A glass code disc, 44 mm across and 1 mm thick with a 16.2 mm hole, must turn with a motor's shaft at up to 3,000 rpm. Distances are from the shaft's end face. The shaft ends in a 1:10 taper, 10 mm across at 10 mm before the end and 9 mm at the end, held to h6 (0/-0.009 mm), with an M4 thread in its centre. The disc's front face belongs 2 mm beyond the end, and its gap to a fixed mask may vary by 0.25 mm either way. A lamp 17 mm off the axis, 4.7 mm across, stops 0.5 mm short of the shaft's end. A circuit board with a 9 mm hole lies 5 mm beyond it. The disc must come off for bearing changes without blows to the shaft. We make 6,000 a year.

The taper centres the hub without play, but it turns a misfit in diameter into ten times as much shift along the shaft. I hold the bore to -0.012/+0.003 mm: that band of 0.015 mm moves the disc by 0.15 mm, and the shaft's own band of 0.009 mm adds 0.09 mm. Together they make 0.24 mm, or 0.12 mm either way, inside the 0.5 mm allowed in all.

The bore is 8 mm deep and its floor stays 1 mm clear of the shaft's end, so the M4 screw always pulls the taper tight. The 3 mm floor is threaded M5. The M4 screw passes through it, and an M5 screw jacks the hub off against the shaft.

The disc lies on a 24 mm flange, 1.5 mm thick, whose rim stays clear of the lamp. A 16 mm nose leaves it 0.2 mm of play, so it can be centred by its own track before it is bonded. The hub ends 1 mm short of the board.

Stainless 303 cuts cleanly and does not rust. The disc's seat is turned last, with the hub in a collet.

The model, in CadQuery:

```python
"""Encoder hub. z = 0 is its open end, 7 mm before the shaft's end face, and z runs towards the disc.

Names that end in _AT are distances behind the motor's mounting face; the shaft's end face lies at 158 there.
"""

import cadquery as cq

STUB_D = 10
STUB_TAPER = 0.1
STUB_AT = 148
HUB_AT, HUB_D, HUB_L, HUB_FLOOR, HUB_FLANGE_D, HUB_FLANGE_T = 151, 16, 11, 8, 24, 1.5
JACK_THREAD = 5  # the hub's screw passes through it; an M5 screw jacks the hub off
DISC_AT = 160


def stub_r(z):
    """The taper's radius so far behind the mounting face."""
    return (STUB_D - STUB_TAPER * (z - STUB_AT)) / 2


def hub_profile():
    """The outside as (radius, z) from the open end; the disc lies on the flange's rear face."""
    r, face = HUB_D / 2, DISC_AT - HUB_AT
    return [(r - 0.3, 0), (r, 0.3), (r, face - HUB_FLANGE_T), (HUB_FLANGE_D / 2, face - HUB_FLANGE_T), (HUB_FLANGE_D / 2, face), (r, face), (r, HUB_L - 0.3), (r - 0.3, HUB_L)]


def hub_bore():
    """The tapered bore as (radius, z) from the open end; its floor stays clear of the shaft, so the screw draws it tight."""
    return [(stub_r(HUB_AT + 0.3) + 0.3, 0), (stub_r(HUB_AT + 0.3), 0.3), (stub_r(HUB_AT + HUB_FLOOR), HUB_FLOOR)]


hub = (
    cq.Workplane("XZ")
    .polyline([*hub_profile(), (0, HUB_L), (0, HUB_FLOOR), *hub_bore()[::-1]])
    .close()
    .revolve(360, (0, 0, 0), (0, 1, 0))
    .faces(">Z")
    .workplane()
    .hole(JACK_THREAD)
)

result = hub
```
